Design the outer lid over the first gear stage of a crawler's drive unit. It closes the flat outer face of the gear cover against rain and knocks.

Measured from that face, with the datum midway between the wheel axles and y up, these parts stand out toward the lid:
- a gear of 23 mm tip radius at (0, 20.5), 3.5 mm
- the retaining clip on its 8 mm shaft, 14 mm across, 4.5 mm
- the end of that shaft, 6.5 mm
- a motor pinion of 5.5 mm tip radius at (0, 48), 4 mm

M3 screws come through at (±16, 63), (±17, −7.5) and (±19.5, 39.5). The first four also clamp the whole gear stack. A lifting handle's feet stand at x = ±64, so keep within ±45, and within 20 mm of height. We need 80 a year.

Most of what stands out is under 5 mm high. Only the shaft's end reaches 6.5 mm. An 8 mm plate with a 5 mm pocket therefore covers the gears, with 1.5 mm over the large one and 1 mm over the pinion. A round boss, 44 mm across and 8 mm high, makes room for the shaft. The pocket inside it is 13 mm deep and leaves a 3 mm roof.

I mill it from 6061 and hard anodise it, since a mould or die wouldn't pay at this number.

The shallow pocket has a radius of 24 mm round the gear, 1 mm more than its tips. The plate is 55 mm wide there, which leaves 3.5 mm of flat rim for sealant. The six screw holes are plain 3.4 mm and their heads bear on the plate's full 8 mm. The boss has a 4 mm outer radius, so it has no sharp edge to catch.

CAD program (FreeCAD, mm):

```python
"""End cap."""

from math import sin, tan

import FreeCAD as App
import Part
from FreeCAD import Vector

CLEAR = {3: 3.4, 4: 4.5, 5: 5.5, 6: 6.6, 8: 9.0}  # ISO 273 medium
CAP_T = 8
CAP_BOSS_T = 8
MOTOR_V = 48
FINE = 0.5
Z_MOTOR = 20
Z_INPUT = 90
CENTRE_V = MOTOR_V - FINE * (Z_MOTOR + Z_INPUT) / 2


def both(*points):
    """Each point and its mirror image across the middle line."""
    return [(side * p[0], *p[1:]) for p in points for side in (1, -1)]


TOWER = [(20.5, 68, 4.5), (20.5, 47.5, 6.5)]
CAP_OUTLINE = [TOWER[0], (20.5, 45, 6.5), (27.5, 31, 12), (27.5, 9, 12), (21.5, -12.5, 4.5)]
CAP_BOSS = (0, 12, 22)
INPUT_CAVITY = [(0, CENTRE_V, 24), (0, MOTOR_V, 15.5)]
TOWER_SCREWS = both((16, 63))
ARCH_SCREWS = both((17, -7.5))
CAP_SCREWS = both((19.5, 39.5))


def outline(corners):
    """A polygon through (u, v, corner radius)."""
    arcs = []
    for i, (u, v, radius) in enumerate(corners):
        corner = Vector(u, v, 0)
        before = Vector(*corners[i - 1][:2], 0) - corner
        after = Vector(*corners[(i + 1) % len(corners)][:2], 0) - corner
        before.normalize()
        after.normalize()
        half = before.getAngle(after) / 2
        inward = before + after
        inward.normalize()
        reach = radius / tan(half)
        arcs.append((
            corner + before * reach,
            corner + inward * (radius / sin(half) - radius),
            corner + after * reach,
        ))
    edges = []
    for arc, following in zip(arcs, arcs[1:] + arcs[:1]):
        edges.append(Part.Arc(*arc).toShape())
        edges.append(Part.LineSegment(arc[2], following[0]).toShape())
    return Part.Face(Part.Wire(edges))


def symmetric(half):
    return outline(half + [(-c[0], *c[1:]) for c in reversed(half)])


def disc(circle, start, end):
    """A round pad from (u, v, radius), between two heights."""
    u, v, radius = circle
    return Part.makeCylinder(radius, end - start, Vector(u, v, start))


def edges_at(shape, z):
    """The edges centred at height z."""
    return [e for e in shape.Edges if abs(e.CenterOfMass.z - z) < 0.01]


plate = symmetric(CAP_OUTLINE).extrude(Vector(0, 0, CAP_T))
plate = plate.makeChamfer(0.6, edges_at(plate, CAP_T))

boss = disc(CAP_BOSS, CAP_T, CAP_T + CAP_BOSS_T)
boss = boss.makeFillet(4, edges_at(boss, CAP_T + CAP_BOSS_T))

cap = plate.fuse(boss).removeSplitter()
for circle in INPUT_CAVITY:
    cap = cap.cut(disc(circle, 0, 5))
cap = cap.cut(disc((*CAP_BOSS[:2], CAP_BOSS[2] - 4), 0, CAP_T + CAP_BOSS_T - 3))
for u, v in TOWER_SCREWS + ARCH_SCREWS + CAP_SCREWS:
    cap = cap.cut(disc((u, v, CLEAR[3] / 2), 0, CAP_T))

result = cap.removeSplitter()
Part.show(result)
```
